A driverless pallet truck has a removable front cover of about 4 kg that hangs on upright pins, four to a truck and 600 a year. Design the pin. Two stand in steel ledges 8 mm thick and two in a steel shelf 5 mm thick, all through 8.2 mm holes; one pin must suit both, and these plates belong to a welded chassis. The cover's tabs are 3 mm thick with 9 mm holes. The lower tabs float 2 mm above their ledge and the upper ones lie flat on the shelf. The cover's flank is 17 mm from the pin's axis. A technician lowers the cover onto all four pins at once, without seeing the lower two. In a hard stop a single pin may take the whole 40 N sideways.

The pin has to stay in its plate for good and find a tab that nobody can see. I turn it from S235 bar, which welds readily to the chassis.

The shank is 8 mm across and 20 long. It stands 12 mm above the ledge and 15 above the shelf. A floating tab ends 5 mm above the ledge, so 7 mm of pin remains over it. The last 3 mm taper to 5 mm across, which lets the 9 mm hole start up to 2 mm off centre.

A head 14 mm across and 3 thick bears on the underside of the plate. It sets the height without a gauge and keeps the weld below, so the upper tab lies flat. Its radius of 7 mm is well inside the 17 mm to the flank. The head's outer edge is chamfered. At 40 N strength decides nothing; the 8 mm is set by the holes.

CAD program (CadQuery, mm):

```python
"""Cover pin, drawn upside down: its head bears on the plate's underside at z = 0, and its tip points to -z."""

import cadquery as cq

COVER_PIN_D = 8
COVER_PIN_L = 20

r, tip = COVER_PIN_D / 2, -COVER_PIN_L

# The section (radius, z) of a turned piece.
result = (
    cq.Workplane("XZ")
    .polyline([(0, tip), (r - 1.5, tip), (r, tip + 3), (r, 0), (r + 3, 0), (r + 3, 2), (r + 2, 3), (0, 3)])
    .close()
    .revolve(360, (0, 0), (0, 1))
)
```
